- Gives a 0.9 kg home robot grip and quiet running on wood, tile and short carpet, and over 5 mm sills.
- Datum: middle of the rim's groove, z outward.
- Rim: 96.4 mm across beside the groove, growing to 96.8 at its inner end (z −12.7) and 96.6 at its outer end (z 5.6). Groove 1.2 mm deep, 4 wide at its mouth, 1.8 at its floor.
- A trim ring covers the rim's outer end up to radius 48.8.
- Body wall behind, at its nearest at z −15.5. A fender above has an inside radius of 56.4 mm at its edge, z −0.3.
- The axle must stand 54 to 55 mm above the floor.
- Load 3.6 N in use, 54 N when a child leans on the robot.
- 60,000 a year; fitted by hand, without adhesive.

With no adhesive, stretch and shape must hold the tyre. I choose a TPE of 65 Shore A: soft enough to grip and to pull over the rim, firm enough to carry 54 N on a section 6.8 mm thick.

The bore is moulded at 94.4 mm, 2 mm under the rim, a stretch of about 2%. A bead inside drops into the rim's groove and stops the tyre from walking off sideways.

Stretching also swells the outside. Moulded at 108 mm, it becomes 2 × √(54² + 48.2² − 47.2²) = 110 mm at constant volume. The axle then stands just under 55 mm up, and the fender's edge keeps 1.5 mm of clearance.

The tread is 18.6 mm wide and smooth, with shoulders rounded by 4 mm. It falls 0.15 mm from the middle to each side, which also lets it leave the mould. The gate sits on the side that faces the body.

CAD program (CadQuery, mm):

```python
"""Tyre, as moulded. Here z runs outward from the middle of the robot, and the middle of the rim's groove, the brief's datum, is at z = 89."""

import cadquery as cq

TYRE_R, TYRE_IN, TYRE_OUT, TYRE_ROUND = 54, 76, 94.6, 4
RIM_R = 48.2
WEB = (87.5, 90.5)
TYRE_BEAD, TYRE_STRETCH = 1.2, 1
WEB_MID = sum(WEB) / 2


def tyre_seat(start, grow=0.0):
    """The rim's face under the tyre, with the groove for the tyre's bead"""
    r = RIM_R + grow
    return [(r + 0.18, start), (r, WEB_MID - 2), (r - TYRE_BEAD, WEB_MID - 0.9), (r - TYRE_BEAD, WEB_MID + 0.9), (r, WEB_MID + 2), (r + 0.1, TYRE_OUT)]


section = [
    (TYRE_R - 0.15, TYRE_IN),
    (TYRE_R, (TYRE_IN + TYRE_OUT) / 2),
    (TYRE_R - 0.15, TYRE_OUT),
    *tyre_seat(TYRE_IN, -TYRE_STRETCH)[::-1],
]

tyre = (
    cq.Workplane("XZ")
    .polyline(section)
    .close()
    .revolve(360, (0, 0), (0, 1))
    # the two outer shoulders, just inside the crown's radius
    .edges(cq.selectors.RadiusNthSelector(-2))
    .fillet(TYRE_ROUND)
)

result = tyre
```
